Each shoulder of our toy robot has a worm gearbox, so 120,000 a year. This is its body-side half. Origin on the output axis, in the plane where the lid closes; the case lies towards −z.

Inside:
- motor along x at y = −25.2, z = 0: can 20 mm in y, 15 in z, 25 long, front face at x = −1.2 with a 6 mm boss; on its rear face a boss 10 mm across and 2 long, and solder tags 7 mm either side of its axis in y
- fixed 2 mm pins at (14.5, −3.9) and (8.2, −14.7), ending at z = −7.5; their gears begin at z = 2.2 and −1.5
- the output shaft's inner journal, 9 mm across, ending at z = −7.3

Outside, the torso has 1.2 mm ribs from z = −9.45 inwards, with a 5.15 mm bore at (−7.0, −26.1) and half a one, open to the robot's back, at (0, 0). They and the lid's seat on the output axis must take the reaction to the arm's torque, up to 0.48 N m. The motor's leads have to get out at the rear.

The torque has to leave through two thin ribs and the lid's seat. I give the case two hollow pegs, 5 mm across, one for each bore. They stand 27 mm apart, so 0.48 N m puts 18 N on the lower one; the upper one shares the same force with the lid's seat when it is pressed forward. Pressed back, it leaves its half bore, and the lid's seat takes all 18 N.

PA6 suits the greased inside, and the plastic journal turns directly in it. That bearing is a tube standing on the floor, bored 9.2 mm at its mouth and narrowing slightly with draft, with a lead-in for blind assembly.

The tub is 9 mm deep, which leaves the ribs 0.45 mm. The motor lies half in this piece and half in the lid, between ribs at its front face and side, so it drops in from above with its worm already on.

The pins stand in 2.04 mm seats with parallel walls. The boss under the higher gear rises 1.9 mm past the joint to carry it; both bosses leave 0.3 mm of end play. Half of a 3 mm hole at the rear lets the leads out; the lid has the other half. Two posts take the lid's screws, and their spigots align the halves.

CAD program (CadQuery, mm):

```python
"""Gearbox case."""

import math
import cadquery as cq

CASE_WALL = 1.4
RIB = 1.2
TAPER = 0.012
PLAY = 0.2
BORE_TAPER = 0.0095
SEAT_L = 6
PILOT_D = 2.08
POST_D, SPIGOT = 5.5, 1.5
MODULE = 0.5
PINION = 10
WHEEL = 40
LAST_WHEEL = 50
WORM_WHEEL = 30
WORM_D = 6
PIN_D = 2
END_PLAY = 0.3
WORM_STAGE = (MODULE * WORM_WHEEL + WORM_D) / 2
MOTOR_D = 20
TAG_X = 7
GEARBOX_TILT = 15
GEARBOX_DEPTH = 9
LOW_PEG = 27
CLUTCH_POD = [(-14.9, -6.2, 14), (-14.9, 6.2, 14), (-6.2, 14.9, 14), (5, 14.9, 14)]
GEAR_POD = [*CLUTCH_POD, (20.4, 7.9, 12), (26.8, 1, 12), (26.8, -8, 12), (21.6, -26.6, 5), (14.3, -31.4, 3), (-2.2, -31.4)]
MOTOR_POD = [(-29.8, -36.9, 4), (2.5, -36.9, 2), (2.5, -1.5), (-22, -1.5, 5), (-29.8, -14, 4)]
GEARBOX_SCREWS, GEARBOX_TRAIN, WORM_MOTOR_X = [(17.3, -23.4), (-18.5, -7.8)], (-15, -120), -1.2  # the worm wheel's pinion clears the output gear by 0.8
WORM_WHEEL_Z = -1.5
SECOND_Z = 2.2
SPINDLE_END = -3
CLUTCH_CAP_D = 9


def on_circle(radius, angle, origin=(0, 0)):
    return (origin[0] + radius * math.cos(math.radians(angle)), origin[1] + radius * math.sin(math.radians(angle)))


def inset(corners, by):
    """The convex outline moved inward."""
    ring = [cq.Vector(c[0], c[1], 0) for c in corners]
    turn = math.copysign(1, sum(a.cross(b).z for a, b in zip(ring, ring[1:] + ring[:1])))
    out = []
    for corner, a, b, c in zip(corners, ring[-1:] + ring, ring, ring[1:] + ring[:1]):
        u, v = (b - a).normalized(), (c - b).normalized()
        p = b + (v - u) * (by * turn / u.cross(v).z)
        out.append((p.x, p.y, *(max(r - by, 0.3) for r in corner[2:])))
    return out


def outline(corners, high):
    """A closed wire through corners (x, y), or (x, y, radius) where one is rounded."""
    ring, runs = [cq.Vector(c[0], c[1], high) for c in corners], []
    for corner, a, b, c in zip(corners, ring[-1:] + ring, ring, ring[1:] + ring[:1]):
        u, v = (a - b).normalized(), (c - b).normalized()
        half, r = u.getAngle(v) / 2, corner[2] if len(corner) > 2 else 0
        reach = min(r / math.tan(half), 0.49 * (a - b).Length, 0.49 * (c - b).Length)
        middle = (u + v).normalized() * (reach * (1 - math.sin(half)) / math.cos(half))
        runs.append([b + u * reach, b + middle, b + v * reach] if r else [b])
    edges = []
    for run, after in zip(runs, runs[1:] + runs[:1]):
        if len(run) > 1:
            edges.append(cq.Edge.makeThreePointArc(*run))
        edges.append(cq.Edge.makeLine(run[-1], after[0]))
    return cq.Wire.assembleEdges(edges)


def straight(edge):
    return abs((edge.endPoint() - edge.startPoint()).Length - edge.Length()) < 1e-6


def tapered(corners, levels):
    """A solid through the outline at each level (height, inset); its flat sides are true planes."""
    loft = cq.Solid.makeLoft([outline(inset(corners, by), high) for high, by in levels], True)
    faces = [
        cq.Face.makeFromWires(face.outerWire())
        if face.geomType() == "BSPLINE" and all(straight(edge) for edge in face.Edges())
        else face
        for face in loft.Faces()
    ]
    return cq.Workplane(obj=cq.Solid.makeSolid(cq.Shell.makeShell(faces)))


def pod(corners, wall, edge):
    """A drafted tub from the parting, wall inside its skin; edge bevels its bottom."""
    bevel, draft = edge * (1 - wall / 4), GEARBOX_DEPTH * TAPER
    return tapered(corners, [
        (0.3 + wall / 4, wall),
        (-(GEARBOX_DEPTH - wall - bevel), wall + draft),
        (-(GEARBOX_DEPTH - wall), wall + draft + bevel),
    ])


def gearbox_skin(wall):
    return pod(GEAR_POD, wall, 3.6).union(pod(MOTOR_POD, wall, 2.5))


def rib(x0, x1, y0, y1, low=-1, high=16):
    """A drafted rib along the draw, x0 to x1 by y0 to y1 at its free edge low."""
    return tapered([(x0, y0), (x1, y0), (x1, y1), (x0, y1)], [(-low, 0), (-high, -0.8 * TAPER * (high - low))])


def turned(spot, profile):
    """A solid of revolution from corners (radius, z)."""
    return (
        cq.Workplane("XZ")
        .polyline(profile)
        .close()
        .revolve(360, (0, 0, 0), (0, 1, 0))
        .translate((spot[0], spot[1], 0))
    )


def stud(spot, d, z0, z1, taper=0):
    """A round boss or bore along the draw, d across at z0, that grows by taper towards z1."""
    return turned(spot, [(0, z0), (d / 2, z0), (d / 2 + taper * abs(z1 - z0), z1), (0, z1)])


def pin_boss(spot, gear_face, end=-16):
    """The boss in a gear case that reaches a gear's face."""
    return stud(spot, 3.6, gear_face - END_PLAY, end, TAPER)


def pin_seat(spot, floor, d=PIN_D + 0.04):
    """A bore that is parallel from its floor, and so holds a pin upright."""
    top = floor + SEAT_L
    return turned(spot, [(0, floor), (d / 2, floor), (d / 2, top), (d / 2 + 12 * BORE_TAPER, top + 12), (0, top + 12)])


def cross_bore(x0, x1, y, d):
    """A bore along x in the parting."""
    return cq.Workplane(cq.Plane((x0, y, 0), (0, 0, 1), (1, 0, 0))).circle(d / 2).extrude(x1 - x0)


second = on_circle(MODULE * (LAST_WHEEL + PINION) / 2, GEARBOX_TRAIN[0])
first = on_circle(MODULE * (WHEEL + PINION) / 2, GEARBOX_TRAIN[1], second)
worm_y = first[1] - WORM_STAGE
GEARBOX_PEGS = [(0, 0), on_circle(LOW_PEG, -90 - GEARBOX_TILT)]
floor = CASE_WALL - GEARBOX_DEPTH

# the room inside, less the ribs and bosses that stand in it
room = (
    gearbox_skin(CASE_WALL)
    .cut(rib(WORM_MOTOR_X + 0.1, WORM_MOTOR_X + 1.1, worm_y - 12, worm_y + 5))
    .cut(rib(-21, -5, worm_y + MOTOR_D / 2 + 0.1, worm_y + MOTOR_D / 2 + 1.1))
    .cut(pin_boss(second, SECOND_Z))
    .cut(pin_boss(first, WORM_WHEEL_Z))
    .cut(stud((0, 0), CLUTCH_CAP_D + 2 * RIB, SPINDLE_END, -10, TAPER))  # the output shaft's inner bearing
)
for spot in GEARBOX_SCREWS:
    room = room.cut(stud(spot, POST_D, 2, -60, TAPER))

below = cq.Workplane("XY").box(400, 400, 200).translate((0, 0, -100))
case = gearbox_skin(0).intersect(below).cut(room)

# screw posts, with their spigots and pilot bores
for spot in GEARBOX_SCREWS:
    case = case.union(stud(spot, POST_D - 0.1, -0.5, SPIGOT))
    case = case.cut(stud(spot, PILOT_D, SPIGOT + 0.5, floor + 0.5, -BORE_TAPER))

# pins, worm shaft and motor tag
case = (
    case.union(pin_boss(second, SECOND_Z, -1))
    .cut(pin_seat(second, floor))
    .cut(pin_seat(first, floor))
    .cut(cross_bore(WORM_MOTOR_X - 1, 0, worm_y, 6.1))
    .cut(cross_bore(-32, -26.7, worm_y - TAG_X, 3))
)

# the output shaft's bore and its lead-in
bore_d, lead = CLUTCH_CAP_D + PLAY, 0.3
case = case.cut(
    turned((0, 0), [
        (0, SPINDLE_END - lead - 0.3),
        (bore_d / 2 - 0.3, SPINDLE_END - lead - 0.3),
        (bore_d / 2 + lead + 0.3, SPINDLE_END + 0.3),
        (0, SPINDLE_END + 0.3),
    ])
).cut(stud((0, 0), bore_d, SPINDLE_END + 1, floor, -BORE_TAPER))

for spot in GEARBOX_PEGS:
    case = case.union(
        turned(spot, [
            (1.3, -GEARBOX_DEPTH - 2.2),
            (2.5, -GEARBOX_DEPTH - 2.2),
            (2.5, -GEARBOX_DEPTH + 0.5),
            (1.2, -GEARBOX_DEPTH + 0.5),
        ])
    )

result = case
```
